We need the pressure tube of an air cylinder. A piston runs in it at up to 1 m/s, with lip seals made for a 40 mm bore and 40.8 mm across when free.

Measured from either end of the tube:
- A cap closes each end. The cap faces are 153 mm apart and flat out to 45 mm diameter, except at the four tie-rod holes, which cut in to 43.8 mm.
- Each cap has a 39.92 mm spigot reaching 8.5 mm inside. Its O-ring lies 3 to 5.7 mm in and stands 40.8 mm across before fitting.
- Four 6 mm tie rods on a 38 mm square run alongside and press the caps onto the tube with 16.7 kN in all.

A magnet in the piston has to trip sensors lying on the outside. Working pressure is 10 bar, proof 15 bar. The outside is hosed daily with water and neutral cleaner. We build 3,000 a year.

Pressure asks little of this tube: with a 2 mm wall the hoop stress at 15 bar is 1.5 × 20 / 2 = 15 MPa. The tie rods' clamp force sets the wall.

Both ends need a lead-in so that seals enter uncut. I open the mouth to 40.9 mm, just over the free seals, and taper it to the bore within 1.3 mm, well before the O-ring's seat at 3 mm. With 44 mm outside and a 0.15 mm outer chamfer, the end land is 186 mm² and carries 16,700 / 186 = 90 MPa. A 1 mm wall would leave 52 mm² and over 300 MPa, above the yield of soft 304.

The material is 304 stainless: it withstands the hosing and lets the magnet's field through. Drawn tube is faced to 153 mm and chamfered at both ends, then honed to 40 mm for the lip seals and polished outside.

The part in CadQuery (millimetres):

```python
"""Barrel."""

import cadquery as cq

BORE = 40
STROKE = 100
BODY_L = 105 + STROKE  # ISO 15552 L8, between the mounting faces
BARREL_D = 44
BARREL_LEAD = (40.9, 1.3)  # lead-in for the seals: mouth, length; it leaves an end land of 186 mm2 for the tie rods' pull
FINE_EDGE = 0.15
CAP_L = 26
BARREL_L = BODY_L - 2 * CAP_L

mouth, lead = BARREL_LEAD
bore = (
    cq.Workplane("XZ")
    .polyline([
        (0, 0),
        (mouth / 2, 0),
        (BORE / 2, lead),
        (BORE / 2, BARREL_L - lead),
        (mouth / 2, BARREL_L),
        (0, BARREL_L),
    ])
    .close()
    .revolve(360, (0, 0, 0), (0, 1, 0))
)

result = (
    cq.Workplane("XY")
    .circle(BARREL_D / 2)
    .extrude(BARREL_L)
    .edges("%CIRCLE")
    .chamfer(FINE_EDGE)
    .cut(bore)
)
```
